- One of two cross walls in the box from which a welding robot hangs.
- Datum: the robot's vertical axis, and the top of the plate it bolts to.
- Below: that plate, at height 0. Above: a second plate, its underside at 305 mm.
- At the sides: two cheek plates with inner faces 380 mm apart, reaching at least 205 mm fore and aft of the axis.
- The walls stand fore and aft of the axis, outer faces at 150 mm.
- Loads from the robot: 2.5 kN m tilting, 2.2 kN m twisting about the axis, 1.8 kN weight.
- Fingers and a lamp must still get into the closed box.
- 80 a year.

The two walls and two cheeks make a tube that carries tilt and twist from the robot up to the column. A 380 × 305 mm plate fills the opening exactly and is welded to its neighbours.

The tilt acts as a couple between the walls, whose middles are 285 mm apart: 2,500 / 0.285 = 8.8 kN. I use 15 mm S355. At its narrowest, beside the hole, the section is (380 − 72) × 15 = 4,620 mm², so the stress is about 2 MPa. The thickness serves stiffness, because any give here is magnified at the torch.

A 72 mm hole in the middle admits fingers and a lamp, and sits where it costs least bending stiffness. Corners have an 8 mm radius. The blank is laser cut flat and needs no machining.

CAD program (FreeCAD, mm):

```python
"""Head web, drawn lying flat. The origin is the middle of its inner face, 135 mm from the robot's axis and 152.5 mm above the lower plate; X runs from cheek to cheek, Y up, Z away from the axis."""

import FreeCAD as App
import Part
from FreeCAD import Vector

ARM_Z = 2805
NOSE_TIP = (-2710, 3160)
HEAD_W = 410
HEAD_T = 15
HEAD_TOP_T = 20
HEAD_HOLE = 72
ARM_PLATE_T = 30
HEAD_H = NOSE_TIP[1] - HEAD_TOP_T - ARM_Z - ARM_PLATE_T

length = HEAD_W - 2 * HEAD_T
width = HEAD_H
t = HEAD_T
d = HEAD_HOLE
corner = 8

flat = Part.makeBox(length, width, t, Vector(-length / 2, -width / 2, 0))
upright = [
    e for e in flat.Edges
    if abs(e.BoundBox.ZLength - t) < 0.01 and abs(e.CenterOfMass.z - t / 2) < 0.01
]
flat = flat.makeFillet(corner, upright)
flat = flat.cut(Part.makeCylinder(d / 2, t, Vector(0, 0, 0)))

result = flat
Part.show(result)
```
